A walking robot's hips need a small roller at the front end of each hip pin. The pin is a fixed nylon rod, 6 mm in diameter, standing square on the rear face of the chest plate, which is the datum. The leg is a 2.5 mm wooden plate whose front face lies 5.0 mm behind the datum. It has an upright slot, 9.3 mm wide and 17.3 mm long, round the pin.

As the robot leans, the leg travels 8 mm along its slot and swings on the pin, many times a minute. This must go easily, because a small servo drives it. The piece must also keep the leg from sliding forward to the chest. Counting the robot's weight and a stalled servo, one roller sees about 11 N sideways. There is no lubrication, and the rooms are dry. We need 1,200 a year.

A dry bearing on nylon that also rolls on wood suggests acetal, which slides well without grease. The piece is round throughout, so it is turned from rod in one clamping, and 1,200 a year doesn't pay for a mould.

It has two steps. The rolling part is 9 mm in diameter, 0.3 mm under the slot's width, so it touches one side at a time and can roll. It is 3 mm long, 0.5 mm more than the plate's thickness.

The collar fills the space to the chest. At 4.7 mm long it leaves 0.3 mm of play in the 5.0 mm gap. Its 12 mm diameter overlaps the 9.3 mm slot by about 1.3 mm on each side, so the leg can't pass over it.

The 6.2 mm bore runs freely on the 6 mm pin. Even if only 2.5 mm of its length took the load, 11 N would give 11 / (6 × 2.5) = 0.73 MPa, which is little for acetal. A 0.4 mm chamfer on the rolling part's end helps the leg's slot over it.

The part in FreeCAD (millimetres):

```python
"""Front roller. z = 0 is the collar's end at the leg, 4.7 mm behind the chest plate's rear face; +z points to the rear."""

import FreeCAD as App
import Part
from FreeCAD import Vector

T = 2.5  # MDF sheet
LEG_Y = 7.5  # the leg's front face, from the chest plate's front face
ROLLER_D = 9
ROLLER_L = 3
ROLLER_BORE = 6.2
ROLLER_CHAMFER = 0.4
COLLAR_D, END_PLAY = 12, 0.3  # the collar keeps the leg from the chest
FRONT_COLLAR = LEG_Y - T - END_PLAY
collar = FRONT_COLLAR

roller = Part.makeCylinder(COLLAR_D / 2, collar, Vector(0, 0, -collar))
roller = roller.fuse(Part.makeCylinder(ROLLER_D / 2, ROLLER_L)).removeSplitter()
top_edges = [e for e in roller.Edges if e.CenterOfMass.z > ROLLER_L - 0.01]
roller = roller.makeChamfer(ROLLER_CHAMFER, top_edges)

bore = Part.makeCylinder(ROLLER_BORE / 2, collar + ROLLER_L + 2, Vector(0, 0, -collar - 1))
sink_r = ROLLER_BORE / 2 + ROLLER_CHAMFER
countersink = Part.makeCone(0, sink_r, sink_r, Vector(0, 0, ROLLER_L - sink_r))
roller = roller.cut(bore).cut(countersink)

result = roller
Part.show(result)
```
